Please design the carrier for the electronics in a small humanoid's chest. It closes the front of the trunk frame and comes out forward, with everything on it, for service. Five a year.

Datum: centreline y = 0, height z above the hip axis.

- Frame: two 6 mm side plates, centred on y = ±49, with M3 threads in their front edges at z = 165 and 250.
- Behind: a computer on four posts with M3 threads, at y = ±30, z = 195 and 273. Below it, an inertial sensor with 3 mm lugs drilled for M3, at y = ±22, z = 166.
- In front: a circuit board on spacers with 3 mm long M3 studs, at y = ±41, z = 190 and 262.
- Room: y = ±54 between the shoulder mounts, z = 145 to 290.

The load is about 0.3 kg, through repeated falls. The sensor must not shift against the frame.

A flat plate does the whole job, because both sides carry something and the frame's front edges lie in one plane. I use 3 mm 6061-T6, laser-cut with its clearance holes and then drilled and tapped. Three millimetres gives an M3 thread six turns, and the board's 3 mm studs end flush.

The plate is 107 mm wide and 130 mm high. It covers the side plates' full thickness and leaves 0.5 mm to each shoulder mount.

Which holes are plain and which are tapped follows from where the screws start. The frame and the computer have their own threads, so they get eight clearance holes. The board's studs and the sensor's screws end in the tray, so they get six threads.

The sensor sits 1 mm above the height of the lower frame screws, where the plate is held best.

A window of 56 × 48 mm between the computer's posts removes about 22 g.

The part in CadQuery (millimetres):

```python
"""Tray. Closes the frame in front; the computer and the inertial unit hang behind it, the interface board before it."""

import cadquery as cq

CLEARANCE = {2: 2.4, 2.5: 2.9, 3: 3.4, 4: 4.5}
SIDE_Y = 46
SIDE_T = 6
TRAY_X = 30
TRAY_T = 3
TRAY_Z = (151, 281)
TRAY_BOLTS = (165, 250)
INTERFACE_BOARD = (90, 80)
INTERFACE_BOARD_Z = 226
BOARD_HOLE_INSET = 4
COMPUTER_Z = 234
COMPUTER_BOLTS = (30, 39)
IMU_Z = 166
IMU_BOLT = 22

SIDE_OUT = SIDE_Y + SIDE_T
SIDE_MID = SIDE_Y + SIDE_T / 2
tray_bolts = [(s * SIDE_MID, z) for s in (1, -1) for z in TRAY_BOLTS]
computer_bolts = [(u * COMPUTER_BOLTS[0], COMPUTER_Z + v * COMPUTER_BOLTS[1]) for u in (1, -1) for v in (1, -1)]
imu_bolts = [(s * IMU_BOLT, IMU_Z) for s in (1, -1)]


def board_holes(size):
    return [(u * (size[0] / 2 - BOARD_HOLE_INSET), v * (size[1] / 2 - BOARD_HOLE_INSET)) for u in (1, -1) for v in (1, -1)]


interface_posts = [(y, INTERFACE_BOARD_Z + z) for y, z in board_holes(INTERFACE_BOARD)]
tray_threads = interface_posts + imu_bolts

window = (
    cq.Workplane("YZ", origin=(TRAY_X, 0, COMPUTER_Z))
    .rect(56, 48)
    .extrude(TRAY_T)
    .edges("|X")
    .fillet(5)
)

tray = (
    cq.Workplane("YZ", origin=(TRAY_X, 0, sum(TRAY_Z) / 2))
    .rect(2 * SIDE_OUT + 3, TRAY_Z[1] - TRAY_Z[0])
    .extrude(TRAY_T)
    .edges("|X")
    .fillet(4)
    .cut(window)
    .faces(">X")
    .workplane(origin=(0, 0, 0))
    .pushPoints(tray_bolts + computer_bolts)
    .hole(CLEARANCE[3])
    .faces(">X")
    .workplane(origin=(0, 0, 0))
    .pushPoints(tray_threads)
    .hole(3)
)

result = tray
```
